Inside a robot's forearm, a hollow shaft carries torque from a belt pulley at the elbow to a reducer near the wrist. Please design that shaft. Datum x = 0 is the elbow axis.

Outside it carries, all with 50 mm bores: a pulley, 24 mm wide, centred at x = -66; a ball bearing, 12 mm wide, from x = -50; and the reducer's input hub, from x = 1,115 to 1,145. Pulley and hub are bought with keyways to suit, and retaining compound keeps them from sliding along the shaft.

Inside runs a second, faster or slower shaft on needle bearings: one 42 mm outside and 17 mm long at the rear end, and two at x = 340 and 810, 38 mm outside with the spring steel tolerance rings that hold them. That shaft's own pulley, also 24 mm wide, is centred at x = -110, just behind this tube. The inner shafts add 4.2 kg per metre.

Torque is 9.5 N m, 23 N m at peak, reversing, at up to 2,930 rpm. It must not whirl. 300 a year.

Torque is no problem here: 23 N m gives under 5 MPa, even at the keyways. Speed is. With 50 mm outside and 38 mm inside, the tube weighs 6.5 kg per metre. Over 1.17 m between bearing and reducer it would whirl at about 5,500 rpm alone, and near 4,300 rpm with the inner shafts' weight but not their stiffness, well above 2,930 rpm.

So I saw 42CrMo4 tube to 1,241 mm and grind it outside. No needles run on the tube itself, so it isn't hardened.

The wall is only 6 mm. A normal 14 mm key sinks 5.5 mm and would nearly cut through. I use the low form, sunk 4 mm, which leaves 2 mm. Each keyway is 22 mm long.

The rear end is bored and ground to 41.97 mm for the larger needle bearing, 17 mm deep. That seat ends 2 mm before the pulley's keyway begins, so the two cuts don't meet.

CAD program (CadQuery, mm):

```python
"""A4 tube. It lies along z, which is the brief's x, with the same zero."""

import cadquery as cq

CUP_PRESS = 0.03                     # press fit, on the diameter of a needle bearing's seat
JOURNAL = 0.01                       # k5, on the diameter of a shaft in a bearing
KEY50 = {"shaft": 50, "wide": 14, "high": 6, "sunk": 4, "long": 22}
NEEDLES = {"HK3020": (30, 38, 20), "RNA4905": (30, 42, 17)}
PULLEY_W = 24
A5_BELT_X = -110
A4_BELT_X = -66
A4_X = 1185                          # output face of the A4 reducer

bore = NEEDLES["HK3020"][1]
start = A5_BELT_X + PULLEY_W / 2 + 2
end = A4_X - 40
keys = (A4_BELT_X, A4_X - 55)
ground_d = KEY50["shaft"] + JOURNAL

seat_d = NEEDLES["RNA4905"][1] - CUP_PRESS
seat_end = start + NEEDLES["RNA4905"][2]
drill_d = round(seat_d) - 0.5

tube = (
    cq.Workplane("XY", origin=(0, 0, start))
    .circle(ground_d / 2)
    .extrude(end - start)
    .faces("<Z or >Z")
    .edges()
    .chamfer(0.3)
    .faces(">Z")
    .workplane(origin=(0, 0, end))
    .hole(bore)
)

# The drill's point is the grinding wheel's relief.
needle_seat = (
    cq.Workplane("XZ")
    .polyline([
        (0, start),
        (seat_d / 2, start),
        (seat_d / 2, seat_end),
        (drill_d / 2, seat_end),
        (0, seat_end + 0.3 * drill_d),
    ])
    .close()
    .revolve(360, (0, 0), (0, 1))
)

# Keyways on the +x side
keyways = (
    cq.Workplane("YZ", origin=(KEY50["shaft"] / 2 - KEY50["sunk"], 0, 0))
    .pushPoints([(0, z) for z in keys])
    .slot2D(KEY50["long"], KEY50["wide"], 90)
    .extrude(KEY50["high"] + 1)
)

result = tube.cut(needle_seat).cut(keyways)
```
